- Two of these pieces form the four walls of a small plasma chamber, 200 x 200 inside. 400 a year.
- Front: they enter a square seat of 210.4 in the flange, 2 deep.
- Rear: they meet a plate 210 square with corners of radius 14. The flange's back and this plate are 252 apart.
- Both side walls carry welded studs for shelf slides inside, and two lugs each outside that bear the chamber's weight. Keep joints away from them.
- Load: full vacuum inside, 0.101 MPa outside, at every cycle.
- Oxygen plasma inside, walls up to 60 °C, wiped with alcohol. All joints must be leak-tight.

Vacuum on flat walls sets the thickness. A strip 200 wide with fixed corners sees 0.101 x 200² / (2t²): 81 MPa at 5 mm, but 224 MPa at 3 mm, which is about the yield of 316L. So the sheet is 5 mm 316L, which also bears oxygen plasma and welds cleanly.

Each piece is a channel, laser cut and bent: a web 210 wide outside, legs 105 high, 254 long to fill the flange's seat. The web becomes a side wall, so studs and lugs land on plain sheet. The legs of the two channels meet in the middle of roof and floor, where bending is half that at the corners, and that is where the long welds lie. With only two bends, each channel comes off the brake freely.

The inside radius of 9 gives 14 outside, which matches the rear plate's corners for an even weld.

CAD program (OpenSCAD, mm):

```openscad
// Chamber shell. One of two channels that meet in the roof and the floor; its web is a side wall

$fn = 96;

CH_SIZE = 200;  // inside
CH_DEEP = 270;
CH_WALL = 5;
CH_R = 9;
CH_OUT = CH_SIZE + 2 * CH_WALL;
FLANGE_T = 18;
REBATE = 2;
SHELL_L = CH_DEEP - FLANGE_T + REBATE;

leg = CH_OUT / 2;
eps = 0.01;

// A rectangle that stands on y = 0, with its two lower corners rounded
module trough(width, height, r) {
    hull() {
        for (side = [-1, 1])
            translate([side * (width / 2 - r), r])
                circle(r);
        translate([-width / 2, r])
            square([width, height - r]);
    }
}

// A strip bent into a channel, with inside radius r; its width lies evenly about y = 0
module folded(size, height, t, width, r) {
    rotate([90, 0, 0])
        linear_extrude(width, center = true)
            difference() {
                trough(size, height, r + t);
                translate([0, t])
                    trough(size - 2 * t, height - t + eps, r);
            }
}

folded(CH_OUT, leg, CH_WALL, SHELL_L, CH_R);
```
